- Seals the air cap of a paint spray gun to the head.
- Head: flat front face, from a Ø16.5 air chamber out to Ø20.6.
- Cap: flat rim, Ø16.5 to Ø20.4. A threaded ring pulls it toward the head, by hand.
- The nozzle is already in place when this part goes on. Its flange is Ø16.4 and 2 mm thick, and its rear face stands 1 mm ahead of the head's face. The flange centres the cap in a bore 3 mm deep; air from holes in the flange must get out between the flange and the end of that bore.
- Air at 3.5 bar, proof 5.25 bar; paint mist and thinners. The cap comes off every day.
- Needed: 20,000 a year.

Thickness is the real choice, because it sets how far the cap slides over the nozzle's flange. At 1 mm the cap's rim lies level with the flange's rear face. The whole 2 mm flange then guides the cap, and 1 mm stays open in front of it for the air. A thinner washer would close that gap by the same amount; a thicker one would leave part of the flange outside the cap.

PTFE stands every thinner and does not stick to the brass when the cap is taken off. The washer is turned from rod and parted off.

The bore is 16.6 mm, so it passes over the 16.4 mm flange. The outside is 20.4 mm, the same as the cap's rim. That gives a sealing band 1.9 mm wide.

CAD program (CadQuery, mm):

```python
"""Cap washer."""

import cadquery as cq

chamber_d = 16.5
washer_t = 1
cap_rim = 20.4


def flat_ring(bore, outside, thickness):
    return cq.Workplane("XY").circle(outside / 2).circle(bore / 2).extrude(thickness)


cap_washer = (chamber_d + 0.1, cap_rim, washer_t)  # bore, outside, thickness

result = flat_ring(*cap_washer)
```
